- Anchors one arm tube of a spraying quadcopter between two thin frame plates.
- The plates lie 38 mm apart, with the tube's axis midway. They take M4 screws from above and below.
- Tube: carbon, 30 mm outside and 28 inside, bonded in for good. It passes right through, with its inner end 34 mm inboard of the block's centre. A 4.2 mm hole in its top wall, 27 mm inboard of the centre, takes a 4 x 6 pin that secures the bond.
- Rotor thrust of up to 132 N acts upward, 508 mm outboard of the block's centre.
- Every gram counts, as the craft carries one at each arm: 600 a year.

Thrust brings 132 N × 508 mm = 67 N m. A tube held at two places far apart loads its seat least, so the block is 62 mm long and holds the tube only in its two 8 mm ends. Their centres are 54 mm apart, and each takes about 1.24 kN.

Between them the block is hollow, open at top and bottom, with side walls of 1.6 mm. They carry the shear from end to end at 1,240 / (2 × 1.6 × 38) = 10 MPa and turn the bending into push and pull in the plates. 6061 is enough for that. A cutter reaches the whole window from above, with 5.5 mm corners.

The width of 44 mm comes from the screws. The M4 threads stand 18 mm off the axis, which leaves almost 4 mm to the bore and 2 mm outside. The bore is 30.2 mm for the adhesive, with a lead-in at the outer end. The pin is pressed into a 3.97 mm hole in the inner end.

The part in FreeCAD (millimetres):

```python
"""Arm block. The tube bears in both ends; the side walls turn its moment into push and pull in the plates."""

import FreeCAD as App
import Part
from FreeCAD import Vector

PITCH = {3: 0.5, 4: 0.7, 5: 0.8, 6: 1, 8: 1.25}
PLATE_Z = 19
BLOCK_LENGTH = 62
BLOCK_WIDTH = 44
BLOCK_END = 8
BLOCK_WALL = 1.6
BLOCK_CORNER = 5.5
BLOCK_BOLT_Y = 18
BLOCK_THREAD = 8
BLOCK_PIN = (4, 6)
BLOCK_ENDS = ((BLOCK_END - BLOCK_LENGTH) / 2, (BLOCK_LENGTH - BLOCK_END) / 2)
PIN_PRESS = 0.03
TUBE_D = 30
BOND = 0.2
FLIP = App.Rotation(Vector(1, 0, 0), 180)


def tapped(d, depth):
    """A blind tapped hole below z = 0, with its drilled run-out and point."""
    core, drilled = (d - PITCH[d]) / 2, depth + 2 * PITCH[d]
    thread = Part.makeCylinder(d / 2, depth, Vector(0, 0, -depth))
    run_out = Part.makeCylinder(core, drilled - depth, Vector(0, 0, -drilled))
    point = Part.makeCone(0, core, 0.6 * core, Vector(0, 0, -drilled - 0.6 * core))
    return thread.multiFuse([run_out, point]).removeSplitter()


BLOCK_HOLES = [(x, y) for x in BLOCK_ENDS for y in (-BLOCK_BOLT_Y, BLOCK_BOLT_Y)]


def plate_taps(holes):
    """Where the screws of the upper and the lower plate enter the block."""
    return [
        App.Placement(Vector(x, y, 0), turn) * App.Placement(Vector(0, 0, PLATE_Z), App.Rotation())
        for x, y in holes
        for turn in (App.Rotation(), FLIP)
    ]


def block_window():
    length, width = BLOCK_LENGTH - 2 * BLOCK_END, BLOCK_WIDTH - 2 * BLOCK_WALL
    window = Part.makeBox(length, width, 2 * PLATE_Z, Vector(-length / 2, -width / 2, -PLATE_Z))
    return window.makeFillet(BLOCK_CORNER, [e for e in window.Edges if e.BoundBox.ZLength > PLATE_Z])


r, end = (TUBE_D + BOND) / 2, BLOCK_LENGTH / 2
block = Part.makeBox(BLOCK_LENGTH, BLOCK_WIDTH, 2 * PLATE_Z, Vector(-end, -BLOCK_WIDTH / 2, -PLATE_Z))
block = block.cut(block_window())

bore = Part.makeCylinder(r, BLOCK_LENGTH - 0.5, Vector(-end, 0, 0), Vector(1, 0, 0))
lead_in = Part.makeCone(r, r + 0.5, 0.5, Vector(end - 0.5, 0, 0), Vector(1, 0, 0))
block = block.cut(bore.fuse(lead_in))

for place in plate_taps(BLOCK_HOLES):
    block = block.cut(tapped(4, BLOCK_THREAD).transformed(place.toMatrix()))

block = block.cut(Part.makeCylinder((BLOCK_PIN[0] - PIN_PRESS) / 2, PLATE_Z, Vector(BLOCK_ENDS[0], 0, 0)))

result = block.removeSplitter()
Part.show(result)
```
